- Carries the outer bearing of a worm-driven output shaft, and joins the gear case to the housing wall of a camera head.
- Datum: shaft axis; z runs inward from the shaft's outer face.
- Shaft: a flange 33.96 mm across, up to z = 8, turns inside this part. Dust must be kept out.
- Bearing 25 x 37 x 7, from z = 8.5 to 15.5, with up to 800 N radially.
- Wall: inner face at z = 5.5, 3.5 thick, hole 39 across; M3 screws at (±16, ±18.5), and a stop screw at (-22.5, 0).
- Gear case: face at z = 13, bore 45; M2.5 screws at (±23.4, ±8.3) come from the wall's side.
- Two M3 screws enter from +y at x = ±11.5, z = 10, with 50 N each. The sprung piece they hold lies at y = 24 and must move freely.
- 2,400 a year.

Shaft, wall and gear case must share one axis, so I mill this part from 6061-T6 with the bearing seat and the inner pilot cut in one holding.

The seat is 36.98 mm, a light press for the 37 mm bearing. At 800 N it bears only 800 / (37 x 7) = 3.1 MPa. A lip with a 35 mm bore stops the bearing at z = 8.5, and leaves a gap of 0.5 mm round the shaft's flange. That gap stops only coarse grit, and finer dust passes it to the bearing. So the bearing is a 6805-2RS, whose rubber contact seals keep that dust out. It has the same size as an open one, and its seals add only a little drag to a shaft that a worm turns.

A 38.96 mm nose centres the part in the wall and ends 0.8 mm short of its outside. A 44.96 mm pilot, 2.5 mm high, centres the gear case. The plate between them is 7.5 mm thick, enough for the M3 threads and for the screws that enter from the edge. The gear case's screws are countersunk, because their heads lie against the wall. The edge at y = 23.5 leaves the sprung piece 0.5 mm.

The part in CadQuery (millimetres):

```python
"""Bearing flange."""

import math
import cadquery as cq

PITCH = {2: 0.4, 2.5: 0.45, 3: 0.5, 4: 0.7}
CLEARANCE = {2: 2.2, 2.5: 2.7, 3: 3.4, 4: 4.5}
COUNTERSINK = 2.24
DRILLED_PAST = 2  # pitches of drilled hole under a blind thread
LEAD_IN, PRESS = 0.3, 0.02
OUTER_BEARING = (25, 37, 7)  # 6805-2RS: its seals stop the dust that passes the lip
MOUNT_Z, FLANGE_TOP, NOSE_Z, PILOT_D, PILOT_PLAY, FLANGE_LIP_D, EAR_R = 5.5, 13, 2.8, 39, 0.04, 35, 3.5
FLANGE_EDGE, FLANGE_EDGE_W = 23.5, 25
MOUNT_HOLES = [(16, 18.5), (-16, 18.5), (-16, -18.5), (16, -18.5)]
CASE_X, CASE_Y = 23.4, 8.3  # the ears round these screws clear the belt that drives the worm
CASE_HOLES = [(i * CASE_X, j * CASE_Y) for i, j in ((1, -1), (1, 1), (-1, 1), (-1, -1))]
STOP_R = 22.5
STOP_AT = (-STOP_R, 0)  # for the stop screw; each head has two of these flanges, and only the one on the tilt axis takes it
OUTER_Z = 8.5
WHEEL_ROOM_D = 45
MESH_SCREWS, MESH_THREAD = [(-11.5, 10), (11.5, 10)], 6.2


def level(z):
    return cq.Workplane("XY", origin=(0, 0, z))


def under(z):
    """The plane at z, seen from below."""
    return cq.Workplane(cq.Plane((0, 0, z), (1, 0, 0), (0, 0, -1)))


def flange_outline():
    edges = [(i * FLANGE_EDGE_W / 2, j * (FLANGE_EDGE - EAR_R)) for i in (-1, 1) for j in (-1, 1)]
    corners = sorted(MOUNT_HOLES + CASE_HOLES + edges, key=lambda p: math.atan2(p[1], p[0]))
    return level(MOUNT_Z).polyline(corners).close().offset2D(EAR_R)


def along_y(y, screws):
    """The plane that faces +Y at y, and the screws (x, z) in it."""
    return cq.Workplane(cq.Plane((0, y, 0), (1, 0, 0), (0, 1, 0))), [(x, -z) for x, z in screws]


top, nose, pilot, c = OUTER_Z + OUTER_BEARING[2], PILOT_D - PILOT_PLAY, WHEEL_ROOM_D - PILOT_PLAY, LEAD_IN
profile = [(0, NOSE_Z), (nose - 2 * c, NOSE_Z), (nose, NOSE_Z + c), (nose, FLANGE_TOP), (pilot, FLANGE_TOP), (pilot, top - c), (pilot - 2 * c, top), (0, top)]
turned = (
    cq.Workplane("XZ")
    .polyline([(d / 2, z) for d, z in profile])
    .close()
    .revolve(360, (0, 0, 0), (0, 1, 0))
)
flange = flange_outline().extrude(FLANGE_TOP - MOUNT_Z).union(turned)

# bearing seat above the lip
flange = (
    flange.copyWorkplane(level(top))
    .pushPoints([(0, 0)])
    .cboreHole(FLANGE_LIP_D, OUTER_BEARING[1] - PRESS, OUTER_BEARING[2])
    .faces(">Z")
    .edges(cq.selectors.RadiusNthSelector(0))
    .chamfer(LEAD_IN + PRESS / 2)
)

# mounting and stop screws
flange = flange.copyWorkplane(level(top)).pushPoints([*MOUNT_HOLES, STOP_AT]).hole(3)

# case screws, countersunk from below
flange = (
    flange.copyWorkplane(under(MOUNT_Z))
    .pushPoints(CASE_HOLES)
    .cskHole(CLEARANCE[2.5], COUNTERSINK * 2.5, 90)
)

# blind threads, drilled on at the core size
plane, points = along_y(FLANGE_EDGE, MESH_SCREWS)
flange = (
    flange.copyWorkplane(plane)
    .pushPoints(points)
    .hole(3, MESH_THREAD)
    .copyWorkplane(plane)
    .pushPoints(points)
    .hole(3 - PITCH[3], MESH_THREAD + DRILLED_PAST * PITCH[3])
)

result = flange
```
